Please design the corner leg of a welded robot pedestal that also carries the air valves. Its foot is 20 mm above the floor and its top meets a plate at 750. Two outriggers, 120 mm square, are welded to its two outer faces from 20 to 140 mm up, and their 45° braces, 100 wide, land there between 415 and 585. Ties, also 120 square, meet the two inner faces at 20 to 140 and 630 to 750. The leg carries up to 25 kN up or down, and an outrigger can bend it with 14 kN at 545 mm from its face.

The valve rail, 176 × 90 mm, lies flat on one outer face between 655 and 745 mm up, its middle 11 mm off the leg's centreline toward the inner side. Two M6 × 30 screws hold it, 114 apart about the leg's centreline and 665 above the floor; the rail takes 22 mm of their length. 1,500 a year.

The rail is 176 mm wide, so I take a 200 mm square tube in S235, sawn to 730 mm. Between its rounded corners 168 mm is flat, which backs all of the rail but the last 15 mm at its inner end. The flat sides also take outriggers, braces and ties without any shaping.

The wall is 8 mm. In direct load that gives 25 kN over some 6,000 mm², only 4 N/mm². Bending from an outrigger is 14 kN × 645 mm to the leg's middle, or 9 kNm, and about 25 N/mm². Strength would allow less, but the screws reach 8 mm past the rail, and this wall gives them that whole length of M6 thread with no nuts inside a closed tube.

The two threads are drilled and tapped through one face, 57 mm to each side of the centreline and 645 mm above the leg's lower end.

CAD program (CadQuery, mm):

```python
"""Manifold leg. Its lower end is at z = 0, which is 20 mm above the floor."""

import cadquery as cq

PITCH = {6: 1}  # ISO 261

PEDESTAL_HEIGHT = 800
PAD = (130, 220, 30)
TOP_PLATE = (950, 840, 20)
FOOT_PLATE = (420, 350, 20)
LEG, LEG_WALL = 200, 8  # wall
LEG_X = (TOP_PLATE[0] - LEG) / 2
LEG_TOP = PEDESTAL_HEIGHT - PAD[2] - TOP_PLATE[2]
LEG_LENGTH = LEG_TOP - FOOT_PLATE[2]
ISLAND_AT = (-364, 700)  # x, z on the pedestal
ISLAND_SCREW = 6
ISLAND_SCREWS = [(-68, -35), (46, -35)]

LEG_HOLES = [(LEG_X + ISLAND_AT[0] + u, ISLAND_AT[1] - FOOT_PLATE[2] + v) for u, v in ISLAND_SCREWS]


def box_section(width, height, wall, length):
    outside = cq.Workplane("XY").rect(width, height).extrude(length).edges("|Z").fillet(2 * wall)
    inside = cq.Workplane("XY").rect(width - 2 * wall, height - 2 * wall).extrude(length).edges("|Z").fillet(wall)
    return outside.cut(inside)


# The tapped holes go through the front wall only
tapped = (
    cq.Workplane("XZ", origin=(0, -LEG / 2, 0))
    .pushPoints(LEG_HOLES)
    .circle(ISLAND_SCREW / 2)
    .extrude(-(LEG_WALL + 2 * PITCH[ISLAND_SCREW]))
)

leg = box_section(LEG, LEG, LEG_WALL, LEG_LENGTH).cut(tapped)

result = leg
```
